An aluminium clamp at welding voltage, about 44 V, grips a steel tube that must stay dead. We need the insulator between them.

The tube is 33.7 mm across, drawn to within 0.15 mm, and is painted. The clamp's bore is 37 mm and 30 mm long, with a 5 mm slit on one side; two M6 screws draw it shut with about 13 kN together. The joint must hold the nose of a welding head without slipping, yet open far enough to slide along the tube during assembly. Conductive dust settles on everything, so metal must not face metal closely at the clamp's ends. There is free space of 10 mm on either side of the clamp. Each head has two, which makes 100 a year.

Tube and clamp leave a ring only 1.65 mm thick, which has to insulate and pass the whole clamping force. Phenolic laminate does both: 13,000 / (33.7 × 30) = 13 MPa at most. It is turned from rod.

The bore is 33.9 mm, so the bush slides over even the thickest tube, 33.85 mm, as long as that is bare. A coat of paint adds about 0.1 mm to the diameter and would jam it, so I have asked the tube's designer to have it masked for 240 mm from its front end, where the clamps slide and sit, before it is painted. The outside is 36.95 mm, a running fit in the clamp, which leaves a wall of 1.5 mm. To grip, the bush must close by 0.2 mm or a little more. A whole ring would resist that, so it has a 2 mm slit along one side; closing on the thinnest tube takes 1.1 mm of it. At assembly the bush is turned so that its slit lies in the middle of the clamp's own, before the screws are tightened: anywhere else the live bore would face the tube through it, 1.65 mm away, and dust could bridge the gap.

At 36 mm it is longer than the clamp and stands out 3 mm at both ends, which lengthens the path that dust would have to bridge. At one end this part is a collar of 40 mm, which also stops the bush against the clamp.

The part in CadQuery (millimetres):

```python
"""Arm bush."""

import cadquery as cq

RUNNING = 0.05
ARM_D = 33.7  # bare: the tube is masked here when it is painted
CLAMP_W = 30
CLAMP_PLAY = 0.2
ARM_BUSH_D = 37
BUSH_OUT = 3
BUSH_SLIT = 2  # at assembly it is turned to the middle of the clamp's slit


def bush_blank(tube, d):
    """Its collar bears on z = 0; it stands out of the clamp at both ends."""
    end = CLAMP_W + BUSH_OUT
    lead = 0.3
    collar = (d + 3) / 2
    body = (d - RUNNING) / 2
    bore = (tube + CLAMP_PLAY) / 2
    return (
        cq.Workplane("XZ")
        .polyline([
            (collar - lead, -BUSH_OUT),
            (collar, -BUSH_OUT + lead),
            (collar, -lead),
            (collar - lead, 0),
            (body, 0),
            (body, end - lead),
            (body - lead, end),
            (bore + lead, end),
            (bore, end - lead),
            (bore, -BUSH_OUT + lead),
            (bore + lead, -BUSH_OUT),
        ])
        .close()
        .revolve(360, (0, 0, 0), (0, 1, 0))
    )


def clamp_bush(tube, d):
    slit = (
        cq.Workplane("XY", origin=(0, 0, -BUSH_OUT))
        .box(d, BUSH_SLIT, CLAMP_W + 2 * BUSH_OUT, centered=(False, True, False))
    )
    return bush_blank(tube, d).cut(slit)


result = clamp_bush(ARM_D, ARM_BUSH_D)
```
